The motor drives the wrist through a toothed belt: 6 mm wide, 3 mm pitch, round teeth. The ratio needs 24 teeth. Measure forward from the front bearing's inner ring, which the pulley must clamp; that ring is 11.5 mm across.

The belt's middle runs at 13.25 mm. The shaft is 7.995 mm across and ends at 15.8, with an M3 thread in its end and a flat 0.5 deep from the end back to 5. A low-head M3 screw with a hardened washer, 11 × 1.5, is on the parts list. Between 1 and 2.5 mm the shaft passes a fixed wall with a 12.6 mm hole; the gap there should be small, since it is the only barrier to dust ahead of the bearing's own shields. Two guide rings, bore 17.1 and 0.8 thick, must end up fixed at the belt's sides.

Loads: 68 N across, 0.48 N m, both directions, 5,000 rpm. Everything must end by 22 mm. 20,000 a year.

Teeth that run true to the shaft come from finishing the bore first, so I turn the blank from C45 bar and hob it on its 8.02 mm bore. Zinc plating protects it.

The 24 teeth measure 22.16 mm over their tips and are 6.5 mm wide, for a 6 mm belt. A 12 mm hub runs back to the bearing's inner ring and leaves a 0.3 mm gap in the wall's hole. The washer sinks into a recess 11.2 mm wide and 1.5 deep, whose floor lies 0.3 mm ahead of the shaft's end, so the screw clamps pulley and bearing ring together. An M3 set screw in the hub bears on the flat, 7.1 mm ahead of the ring, and takes the reversing torque.

Each side has a 17 mm seat for a guide ring. It stands 0.3 mm beyond the ring, and a ring punch spreads that edge to 18 mm over it.

CAD program (build123d, mm):

```python
"""Pulley. z = 0 is the front of the teeth, and z runs rearward: the hub ends on the front bearing's inner ring at z = 16.5.
A ring punch spreads a lip over each guide ring. Names that end in _AT are measured rearward from the front face of the fixed wall."""

import math
from build123d import *

LEAD_IN = 0.3  # chamfer at the bore's rear end
SLIP = 0.02  # the bore is this much over the shaft's nominal 8 mm
FRONT_WALL = 1.5
WAVE_HIGH = 1
FRONT_BEARING_AT = FRONT_WALL + WAVE_HIGH
SHAFT_D = 8
PULLEY_TEETH, BELT_PITCH, PITCH_LINE = 24, 3, 0.38
PULLEY_D = PULLEY_TEETH * BELT_PITCH / math.pi - 2 * PITCH_LINE
GROOVE_W, GROOVE_DEEP, GROOVE_FLANK, GROOVE_R, TOOTH_TIP = 2, 1.25, 12, 0.85, 0.3
TEETH_AT, TEETH_L = -14, 6.5
CHEEK_T = 0.8
CHEEK_SEAT_D = 17
STAKE_D, STAKE_T, STAKE_GROOVE_R, STAKE_GROOVE_W, STAKE_GROOVE_DEEP = 18, 0.3, 7.8, 0.8, 0.42
PULLEY_HUB_D = 12
SET_SCREW_AT = -4.6
END_WASHER_T = 1.5
END_WASHER_SEAT_D = 11.2
ON_BASE = (Align.CENTER, Align.CENTER, Align.MIN)


def tan(angle):
    return math.tan(math.radians(angle))


def polar(radius, angle):
    return radius * math.cos(math.radians(angle)), radius * math.sin(math.radians(angle))


def section(corners, plane=Plane.XZ):
    """A polygon of corners (x, y) and rounded corners (x, y, radius); on XZ, the half section of a round piece."""
    radii = {corner[:2]: corner[2] for corner in corners if corner[2:] and corner[2]}
    with BuildSketch(plane) as sketch:
        with BuildLine():
            Polyline(*[corner[:2] for corner in corners], close=True)
        make_face()
        for radius in sorted(set(radii.values())):
            fillet([v for v in sketch.vertices() if any(r == radius and math.dist((v.X, v.Y), spot) < 1e-5 for spot, r in radii.items())], radius)
    return sketch.sketch


def repeated(corners, angles):
    """The corners (x, y, radius) of one pitch, turned to each of the angles."""
    return [(*polar(math.hypot(x, y), math.degrees(math.atan2(y, x)) + a), r) for a in angles for x, y, r in corners]


def pulley_outline():
    """A round groove between two rounded tips, for every tooth."""
    tip, root, half = PULLEY_D / 2, PULLEY_D / 2 - GROOVE_DEEP, GROOVE_W / 2
    edge, floor = math.sqrt(tip**2 - half**2), half - GROOVE_DEEP * tan(GROOVE_FLANK)
    groove = [(edge, -half, TOOTH_TIP), (root, -floor, GROOVE_R), (root, floor, GROOVE_R), (edge, half, TOOTH_TIP)]
    return repeated(groove, [k * 360 / PULLEY_TEETH for k in range(PULLEY_TEETH)])


staked = True

seat, hub, bore, hub_end = CHEEK_SEAT_D / 2, PULLEY_HUB_D / 2, (SHAFT_D + SLIP) / 2, FRONT_BEARING_AT - TEETH_AT
front, rear = -CHEEK_T - STAKE_T, TEETH_L + CHEEK_T + STAKE_T
with BuildPart() as pulley:
    extrude(section(pulley_outline(), Plane.XY), TEETH_L, dir=(0, 0, 1))
    revolve(section([(0, front), (seat, front), (seat, rear), (hub, rear), (hub, hub_end - 0.4), (hub - 0.4, hub_end), (0, hub_end)]), Axis.Z)
    for z, inward in ((front, 1), (rear, -1)) if staked else ():
        revolve(section([(seat, z), (STAKE_D / 2, z), (STAKE_D / 2, z + inward * STAKE_T), (seat, z + inward * STAKE_T)]), Axis.Z)
        revolve(section([(STAKE_GROOVE_R - STAKE_GROOVE_W / 2, z), (STAKE_GROOVE_R + STAKE_GROOVE_W / 2, z), (STAKE_GROOVE_R, z + inward * STAKE_GROOVE_DEEP)]),
                Axis.Z, mode=Mode.SUBTRACT)
    revolve(section([(0, front), (bore, front), (bore, hub_end - LEAD_IN), (bore + LEAD_IN, hub_end), (0, hub_end)]), Axis.Z, mode=Mode.SUBTRACT)
    with Locations((0, 0, front)):
        Hole(END_WASHER_SEAT_D / 2, END_WASHER_T)
    with Locations(Plane.YZ * Pos(0, SET_SCREW_AT - TEETH_AT)):
        Cylinder(1.5, hub, align=ON_BASE, mode=Mode.SUBTRACT)

result = pulley.part
```
